Line the wrist pivot of a powered hand splint. A 2 mm aluminium hand plate, with a 10 mm H7 bore, swings 40° on a stainless journal of 7.9 mm. Flat friction washers lie against both faces of the plate around the bore. When the clinician locks the wrist, they squeeze the plate with up to 1050 N, and all of that must go through the aluminium. When the lock is eased, the wearer moves the wrist with little strength, so it must swing lightly, without oil, under a radial pull of up to 80 N. Sweat and rain get in. One per splint, 150 a year.

Acetal runs dry on stainless steel and does not mind sweat. At 80 N the pressure is 80 / (7.9 × 1.9) = 5.3 MPa, light for this slow swing.

The length follows from the lock. The bush is 1.9 mm long in a 2 mm plate, so it can sit 0.05 mm below each face and the washers clamp aluminium only. A flange would lie in the clamp's path, so it is a plain sleeve.

The outside is 10.04 mm, a light press in the H7 bore, with a 0.3 mm chamfer on one end to start it. The bore is 8 mm and leaves 0.1 mm on the journal, part of which the press takes up. The wall is 1 mm. Turning, drilling and reaming in one set-up keep bore and outside concentric.

CAD program (CadQuery, mm):

```python
"""Wrist bush. A plain sleeve, shorter than its plate is thick, so that it takes none of the clamp"""

import cadquery as cq

PIVOT_BORE = 10
BUSH_BORE = 8
BUSH_L = 1.9
BUSH_PRESS = 0.04
LEAD_IN = 0.3

result = (
    cq.Workplane("XY")
    .circle((PIVOT_BORE + BUSH_PRESS) / 2)
    .extrude(-BUSH_L)
    .faces("<Z")
    .edges()
    .chamfer(LEAD_IN)
    .cut(cq.Workplane("XY").circle(BUSH_BORE / 2).extrude(-BUSH_L))
)
```
